On one side of a tracked pool robot, this part holds the gear train and both wheel axles in line, under water with sand; 40,000 are made a year. Taking the input pinion's axis as datum, with x forward along the axles' line and z outward from the robot's middle, the 18 mm axle journals turn at x 135 and −130, with wheel hubs starting at z 112.5; four gears with 12.3 mm bores sit at x ±35 and ±69, from z 104 to 116; and the pinion's hub is 17 mm thick. The chassis offers 7.4 mm screw bosses ending at z 102.5, at x ±52, y ±29; a gear cover lies at z 116.6 with screws at x ±20, y ±28 and 6.3 mm holes over the gears; the track's inside runs round the front axle at a radius of 51 mm and round the rear one at 45.6 mm, and its teeth, 3 mm high, run from z 104 outward; and a jam presses each gear on its support with 330 N.

Gear distances must hold in water and under load, so the frame is one injection moulding in glass-filled PBT, which is stiff and takes up little water.

A 3 mm plate follows the track's inside. Its face at z 103 stands 1 mm from the track's teeth and keeps them from wandering inward. Two bearings, 12 mm long with 0.3 mm of play, carry the axles, each braced by six gussets.

Four hollow posts of 12 mm carry the gears. At 330 N in mid-width the post's foot sees about 330 × 6.3 / 156 = 13 MPa, even before its 6 mm tip finds support in the cover. The hollows keep walls even, so the posts do not sink or warp. A 17.3 mm bore guides the pinion.

The chassis' bosses enter sockets in the frame, which place it before the screws go in. Two long ribs, 7 mm high, stiffen the plate.

The model, in FreeCAD:

```python
"""Gear frame."""

import math
import FreeCAD as App
import Part
from FreeCAD import Vector

WALL = 2.5  # at the ends of the gears' posts and of the screws' sockets
DRAFT = 1  # degrees
FIT_DRAFT = 0.6  # on the gears' posts, as in the gears' bores, and on the screws' pilots
SLOPE, FIT_SLOPE = math.tan(math.radians(DRAFT)), math.tan(math.radians(FIT_DRAFT))
PLAY = 0.3
ROOT_R = 1
PILOT_D = 2.8
CLEAR_D = 4.2
BOSS_D = 7.4
MODULE = 2
FRONT_TEETH, REAR_TEETH = 49, 44
GEAR_TEETH, PINION_TEETH = 17, 18
GEAR_WIDTH, PINION_HUB_D = 12, 17
GEAR_POST_D, POST_TIP_D = 12, 6
BAND, TREAD = 2.5, 1.5
TRACK_TIGHT = 0.75
PITCH_LINE = (BAND + TRACK_TIGHT) / 2  # the band bends about its middle, so far outside the wheels' teeth
FRONT_R = MODULE * (FRONT_TEETH / 2 + 1)
REAR_R = (FRONT_R + PITCH_LINE) * REAR_TEETH / FRONT_TEETH - PITCH_LINE
FRONT_Z, REAR_Z = FRONT_R + BAND + TREAD, REAR_R + BAND + TREAD
WHEELBASE = MODULE * ((FRONT_TEETH + REAR_TEETH) / 2 + 4 * GEAR_TEETH + PINION_TEETH)
TAPER = math.asin((FRONT_Z - REAR_Z) / WHEELBASE)  # of each run of the track against the line through both axles
PINION_REACH = MODULE * (FRONT_TEETH / 2 + 2 * GEAR_TEETH + PINION_TEETH / 2)  # from the front axle
INNER_GEAR = MODULE * (PINION_TEETH + GEAR_TEETH) / 2
GEAR_PLACES = (INNER_GEAR, INNER_GEAR + MODULE * GEAR_TEETH, -INNER_GEAR, -INNER_GEAR - MODULE * GEAR_TEETH)
WHEEL_PLACES = ((PINION_REACH, FRONT_R), (PINION_REACH - WHEELBASE, REAR_R))
FRAME_Y, FRAME_WALL = 100, 3
FRAME_FACE_Y = FRAME_Y + FRAME_WALL
TRACK_Y = 104
BEARING_Y = 112
JOURNAL_D = 18
HUB_RIB_COUNT, GUSSET_REACH = 6, 34
FRAME_SEAT_Y, FRAME_RIBS, FRAME_RIB_LENGTH = 105, (-39, 39), 176
FRAME_SCREWS = [(along, up) for along in (-52, 52) for up in (-29, 29)]
GEAR_COVER_Y = TRACK_Y + GEAR_WIDTH + 2 * PLAY
GEAR_COVER_SCREWS = [(along, up) for along in (-20, 20) for up in (-28, 28)]


def turned(*profile):
    """A solid of revolution about Z, from (radius, z) corners."""
    points = [Vector(r, 0, z) for r, z in profile]
    face = Part.Face(Part.makePolygon(points + points[:1]))
    return face.revolve(Vector(0, 0, 0), Vector(0, 0, 1), 360)


def peg(d, start, end, slope=SLOPE):
    """A drafted post or core pin along Z, of diameter d at its small end."""
    return turned((0, start), (d / 2 + slope * abs(end - start), start), (d / 2, end), (0, end))


def rod(d, start, end):
    return peg(d, start, end, 0)


def pilot(mouth, floor):
    """A drafted hole along Z, in which a screw forms its thread."""
    return peg(PILOT_D - 2 * FIT_SLOPE * abs(floor - mouth), mouth, floor, FIT_SLOPE)


def block(x0, x1, y0, y1, start, end):
    """A drafted block along Z with these sizes at start; it narrows toward end."""
    wires = []
    for z, less in ((start, 0), (end, SLOPE * abs(end - start))):
        points = [Vector(x0 + less, y0 + less, z), Vector(x1 - less, y0 + less, z),
                  Vector(x1 - less, y1 - less, z), Vector(x0 + less, y1 - less, z)]
        wires.append(Part.makePolygon(points + points[:1]))
    return Part.makeLoft(wires, True, True)


def slab(corners, y0, y1):
    """An outline of (x, z) corners, drawn across from y0 to y1."""
    points = [Vector(x, y0, z) for x, z in corners]
    return Part.Face(Part.makePolygon(points + points[:1])).extrude(Vector(0, y1 - y0, 0))


def placed(shape, places):
    """A copy of the shape at each (x, y) place."""
    return [shape.translated(Vector(x, y, 0)) for x, y in places]


def foot_edges(part, places, reach_x=0.1, reach_y=0.1):
    """The edges on the plate's outer face whose centres lie within reach of one of the places."""
    edges = []
    for edge in part.Edges:
        c = edge.CenterOfMass
        if abs(c.z - FRAME_FACE_Y) < 0.001 and any(
                abs(c.x - x) < reach_x and abs(c.y - y) < reach_y for x, y in places):
            edges.append(edge)
    return edges


def loop_outline(grow, z):
    """The outline round both wheels, at height z."""
    (front, big), (rear, small) = [(x, r + grow) for x, r in WHEEL_PLACES]
    c, s = -math.sin(TAPER), math.cos(TAPER)
    front_low, front_high = Vector(front + big * c, -big * s, z), Vector(front + big * c, big * s, z)
    rear_low, rear_high = Vector(rear + small * c, -small * s, z), Vector(rear + small * c, small * s, z)
    ahead = Part.Arc(front_low, Vector(front + big, 0, z), front_high)
    behind = Part.Arc(rear_high, Vector(rear - small, 0, z), rear_low)
    return Part.Wire([ahead.toShape(), Part.LineSegment(front_high, rear_high).toShape(),
                      behind.toShape(), Part.LineSegment(rear_low, front_low).toShape()])


def side_frame():
    """The plate that guides the track, with two bearings, ribs and the seats on the chassis."""
    gusset = slab([(JOURNAL_D / 2 + 2, FRAME_FACE_Y), (GUSSET_REACH, FRAME_FACE_Y), (GUSSET_REACH - 0.1, FRAME_FACE_Y + 1),
                   (JOURNAL_D / 2 + 2, BEARING_Y - 1)], -2, 2)
    gusset = gusset.common(block(0, GUSSET_REACH + 1, -1, 1, FRAME_FACE_Y, BEARING_Y))

    inset = FRAME_WALL * math.tan(math.radians(2 * DRAFT))
    frame = Part.makeLoft([loop_outline(0, FRAME_Y), loop_outline(-inset, FRAME_FACE_Y)], True, True)

    axles = [(x, 0) for x, _ in WHEEL_PLACES]
    frame = frame.fuse(placed(peg(JOURNAL_D + 6, FRAME_FACE_Y, BEARING_Y), axles)).removeSplitter()
    frame = frame.makeFillet(ROOT_R, foot_edges(frame, axles))
    gussets = []
    for i in range(HUB_RIB_COUNT):
        gussets += placed(gusset.rotated(Vector(0, 0, 0), Vector(0, 0, 1), i * 360 / HUB_RIB_COUNT), axles)
    frame = frame.fuse(gussets).removeSplitter()
    bore = (JOURNAL_D + PLAY) / 2
    frame = frame.cut(placed(turned((0, FRAME_Y), (bore, FRAME_Y), (bore + SLOPE * (BEARING_Y - FRAME_Y), BEARING_Y - 0.6),
                                    (bore + 0.7, BEARING_Y), (0, BEARING_Y)), axles))

    ribs = [(0, up) for up in FRAME_RIBS]
    rib = block(-FRAME_RIB_LENGTH / 2, FRAME_RIB_LENGTH / 2, -1, 1, FRAME_FACE_Y, FRAME_FACE_Y + 7)
    frame = frame.fuse(placed(rib, ribs)).removeSplitter()
    frame = frame.makeFillet(ROOT_R, foot_edges(frame, ribs, FRAME_RIB_LENGTH / 2 + 0.1, 1.1))

    frame = frame.fuse(placed(peg(BOSS_D + 5, FRAME_FACE_Y, FRAME_SEAT_Y), FRAME_SCREWS)).removeSplitter()
    socket = turned((0, FRAME_Y), (BOSS_D / 2 + 0.5, FRAME_Y), (BOSS_D / 2 + 0.15, FRAME_SEAT_Y - WALL),
                    (CLEAR_D / 2, FRAME_SEAT_Y - WALL), (CLEAR_D / 2, FRAME_SEAT_Y), (0, FRAME_SEAT_Y))
    return frame.cut(placed(socket, FRAME_SCREWS))


post, tip, shoulder = GEAR_POST_D / 2, POST_TIP_D / 2, TRACK_Y - PLAY
frame = side_frame()

gears = [(x, 0) for x in GEAR_PLACES]
gear_post = turned((0, FRAME_Y), (post + 2.2, FRAME_Y), (post + 2.2, shoulder), (post + FIT_SLOPE * GEAR_WIDTH, shoulder),
                   (post, GEAR_COVER_Y - 0.4), (post - 0.4, GEAR_COVER_Y), (tip, GEAR_COVER_Y),
                   (tip, GEAR_COVER_Y + 1.8), (tip - 0.5, GEAR_COVER_Y + 2.3), (0, GEAR_COVER_Y + 2.3))
frame = frame.fuse(placed(gear_post, gears)).removeSplitter()
frame = frame.cut(placed(peg(GEAR_POST_D - 5, FRAME_Y, GEAR_COVER_Y - WALL), gears)
                  + placed(peg(2.4, GEAR_COVER_Y - WALL, GEAR_COVER_Y + 0.5), gears))

frame = frame.fuse(peg(PINION_HUB_D + 14, FRAME_Y + 1, shoulder)).removeSplitter()
frame = frame.cut(rod(PINION_HUB_D + PLAY, FRAME_Y, TRACK_Y))

frame = frame.fuse(placed(peg(BOSS_D, FRAME_FACE_Y, GEAR_COVER_Y), GEAR_COVER_SCREWS)).removeSplitter()
frame = frame.makeFillet(ROOT_R, foot_edges(frame, GEAR_COVER_SCREWS))
frame = frame.cut(placed(pilot(GEAR_COVER_Y, FRAME_FACE_Y), GEAR_COVER_SCREWS))

result = frame
Part.show(result)
```
